Design the leg that carries one side of a 26 kg spraying quadcopter; the other side uses the same part turned round. Datum: ground under the craft's centre, x outward, y fore and aft, z up, in mm.

- Top: two brackets, each 20 long, at x 124, y ±78. They hold the leg on an axis at z 394.5, each with one vertical M4 bolt.
- A 16 mm aluminium bar along y joins the leg at x 156.7, y ±162.2, z 335. It carries the tank.
- The tank reaches x 151 at z 207.
- Ground contact must reach at least x 200 and y ±200, and the leg must stand astride a 40 mm ridge at mid-length.

It lands at 0.5 m/s with a full tank, in wet fields. Quantity: 800 a year.

One bent tube can be bracket seat, leg and skid together, and the only welds left are those of the tank's bar. I use 6061, 18 mm across with a 1.2 mm wall. It is bent soft, then solution-treated, quenched and trued, since ageing alone would not harden it. It is aged only after welding because the weld's heat would undo an earlier temper. Anodising follows.

From the brackets the tube slopes outward past the tank to x 228, then drops to the ground. It touches down from about y 178 to 236 at each end. Between these feet it arches up and leaves 47 mm beneath, enough for the ridge.

All ten bends have a 36 mm centre-line radius, so one bending die does them all. The two ends stop under the frame at y ±56 and need no closing joint. A 4.5 mm hole through the tube at each bracket takes the bolt.

Without drains, the feet would hold the anodising bath, and later any rain or wash water that gets in at the open ends, since both ends are at the top. So each foot has a 4.5 mm hole through the underside only, at y ±207, drilled before anodising.

The metal beside the welds is the weak place, and a drop test must prove it.

The part in CadQuery (millimetres):

```python
"""Leg hoop."""

import math
import cadquery as cq

ARM_Z = 433                         # floor to arm axis
CLEAR = {3: 3.4, 4: 4.5, 5: 5.5, 6: 6.4}    # clearance holes
PLATE_T = 1.5
PLATE_GAP = 42
DECK_Z = ARM_Z - PLATE_GAP / 2      # top of the lower plate
BELLY_Z = DECK_Z - PLATE_T
LEG_D, LEG_WALL, LEG_BEND = 18, 1.2, 36
LEG_DROP = 16                       # plate to the tube's axis
LEG_TOP_X, LEG_END_Y, LEG_SHOULDER_Y = 124, 56, 112
FOOT_X, FOOT_Y, KNEE_Z, FOOT_IN_Y, ARCH_Y, ARCH_Z = 228, 272, 205, 170, 72, 56
LEG_TOP_Z = BELLY_Z - LEG_DROP
LEG_HALF = [(LEG_TOP_X, -LEG_END_Y, LEG_TOP_Z), (LEG_TOP_X, -LEG_SHOULDER_Y, LEG_TOP_Z), (FOOT_X, -FOOT_Y, KNEE_Z),
            (FOOT_X, -FOOT_Y, LEG_D / 2), (FOOT_X, -FOOT_IN_Y, LEG_D / 2), (FOOT_X, -ARCH_Y, ARCH_Z)]
LEG_PATH = LEG_HALF + [(x, -y, z) for x, y, z in LEG_HALF[::-1]]
LEG_BRACKET_Y = 78
DRAIN_Y = 207                       # middle of each foot's flat, where the tube is lowest


def rod(d, z0, z1, at=((0, 0),)):
    """Cylinders from z0 to z1."""
    return cq.Workplane("XY", origin=(0, 0, z0)).pushPoints(at).circle(d / 2).extrude(z1 - z0)


def both(v):
    return -v, v


def leg_line():
    """Straights and bends of the hoop's centre line."""
    points = [cq.Vector(*p) for p in LEG_PATH]
    edges, start = [], points[0]
    for a, b, c in zip(points, points[1:], points[2:]):
        come, go = (b - a).normalized(), (c - b).normalized()
        reach = LEG_BEND * math.tan(come.getAngle(go) / 2)
        edges += [cq.Edge.makeLine(start, b - come * reach),
                  cq.Edge.makeTangentArc(b - come * reach, come, b + go * reach)]
        start = b + go * reach
    return cq.Wire.assembleEdges(edges + [cq.Edge.makeLine(start, points[-1])])


hoop = (
    cq.Workplane("XZ", origin=LEG_PATH[0])
    .circle(LEG_D / 2)
    .circle(LEG_D / 2 - LEG_WALL)
    .sweep(leg_line())
    .cut(rod(CLEAR[4], LEG_TOP_Z - LEG_D, LEG_TOP_Z + LEG_D, [(LEG_TOP_X, y) for y in both(LEG_BRACKET_Y)]))
    .cut(rod(CLEAR[4], -1, LEG_D / 2, [(FOOT_X, y) for y in both(DRAIN_Y)]))     # drains, through the underside only
)

result = hoop
```
